The moving half of a lamp's ball swivel needs a housing, fixed to a bracket inside the shade. Heights are from the ball's centre, positive toward the stand.

- Ball: 9 mm, shifting 0.6 mm either way as friction is set.
- Retaining nut: M12 × 0.75, its end at −9.0 in the middle setting, moving with the ball. Above its thread it has an 11.25 mm bore closed at +1.6.
- Friction cup: 7.1 mm across, back face at −7.5. Behind it a spring, 7 mm across and 11 mm long as fitted, pushes with up to 124 N.
- A 2 mm pin stands 0.9 mm out of the ball's side, leaning 20° toward this part. It must be stopped 90° each way from its middle position, in which it points toward the flat of the bracket's hole, against 0.4 N m, and be free over 25° of tilt.
- Bracket: 1.9 mm sheet, front face at −10.4, with a 12.2 mm hole having a flat 5.1 mm from centre. A thin M12 × 0.75 nut clamps from behind.
- A lamp holder's side lies at −20.5.
- 5,000 a year, running dry.

One brass C360 turning, 20.4 mm long, carries everything on a common axis. The 7.3 mm blind bore guides cup and spring with small play; its flat floor at −18.5 sets the spring's length. A 1 mm floor behind it ends the part 1 mm short of the holder.

Both ends are threaded M12 × 0.75. Between them a 14 × 0.8 mm flange bears on the bracket and leaves the retaining nut its 0.6 mm of travel. A flat milled 5 mm from the axis keys the rear end in the bracket's hole, so turning loads don't rely on clamping.

Around the ball stands a ring, 9.1 mm inside and 11.1 outside, with half milled away. The cut faces lie 1 mm off centre, one pin radius, so the pin lies flat on them at exactly 90°. At 0.4 N m the pin presses with about 80 N. The cut goes down to −4.8, which lets the leaning pin pass when the joint tilts.

The model, in FreeCAD:

```python
"""Joint body."""

from math import acos, cos, sin, sqrt
import FreeCAD as App
import Part
from FreeCAD import Vector

WALL = 1.21  # thickness of the shade's wall
NECK_D = 69  # the shade's outside diameter at the joint
BALL_D = 9
STOP_D = 2
SHADE_Z = -5  # the shade's outer face
CAP_TRAVEL = 0.6  # the cap nut clamps nothing, and is turned this far in or out to set the friction
JOINT_THREAD, JOINT_PITCH = 12, 0.75  # M12 x 0.75 on both ends of the joint body
RING_D, RING_BORE, RING_TOP, RING_FOOT = 11.1, 9.1, 0.9, -4.8  # the half ring beside the ball
BODY_THREAD_TOP, BODY_BORE, BODY_FLOOR, BODY_FLAT = -3, 7.3, 1, 5  # the flat keys it in the bracket
FLANGE_D = 14
FLANGE_T = 0.8
CUP_BACK = -7.5
SPRING_L = 11
SPACER_D, SPACER_H = 7, 4  # weld nuts that hold the bracket off the shade's round wall and leave the cap nut its travel
INNER_R = NECK_D / 2 - WALL
ARM_REACH = sqrt(INNER_R**2 - (SPACER_D / 2) ** 2) - SPACER_H
BRACKET_Z = SHADE_Z - NECK_D / 2 + ARM_REACH
FLANGE_Z = BRACKET_Z + FLANGE_T
THREAD_LEAD = 0.65 * JOINT_PITCH
SPRING_Z = CUP_BACK - SPRING_L
BODY_END = SPRING_Z - BODY_FLOOR
BOWL_END = -CAP_TRAVEL - sqrt(RING_BORE**2 - BODY_BORE**2) / 2  # the body's mouth follows the ball down to the bore

major, ring, bore = JOINT_THREAD / 2, RING_D / 2, BODY_BORE / 2
bowl = RING_BORE / 2
half_angle = acos(bore / bowl) / 2
arc = Part.Arc(
    Vector(bowl, 0, -CAP_TRAVEL),
    Vector(bowl * cos(half_angle), 0, -CAP_TRAVEL - bowl * sin(half_angle)),
    Vector(bore, 0, BOWL_END),
)
outline = Part.makePolygon([
    Vector(x, 0, z)
    for x, z in (
        (bore, BOWL_END),
        (bore, SPRING_Z),
        (0, SPRING_Z),
        (0, BODY_END),
        (major - THREAD_LEAD, BODY_END),
        (major, BODY_END + THREAD_LEAD),
        (major, BRACKET_Z),
        (FLANGE_D / 2, BRACKET_Z),
        (FLANGE_D / 2, FLANGE_Z),
        (major, FLANGE_Z),
        (major, BODY_THREAD_TOP),
        (ring, BODY_THREAD_TOP + major - ring),
        (ring, RING_TOP),
        (bowl, RING_TOP),
        (bowl, -CAP_TRAVEL),
    )
])
profile = Part.Face(Part.Wire([arc.toShape()] + outline.Edges))
body = profile.revolve(Vector(0, 0, 0), Vector(0, 0, 1), 360)
# leaves the half ring; the stop pin lies flat on its two faces
body = body.cut(
    Part.makeBox(FLANGE_D, FLANGE_D, BALL_D, Vector(-FLANGE_D / 2, -STOP_D / 2, RING_FOOT))
)
body = body.cut(
    Part.makeBox(FLANGE_D, FLANGE_D, BRACKET_Z - BODY_END, Vector(-FLANGE_D / 2, BODY_FLAT, BODY_END))
)

result = body
Part.show(result)
```
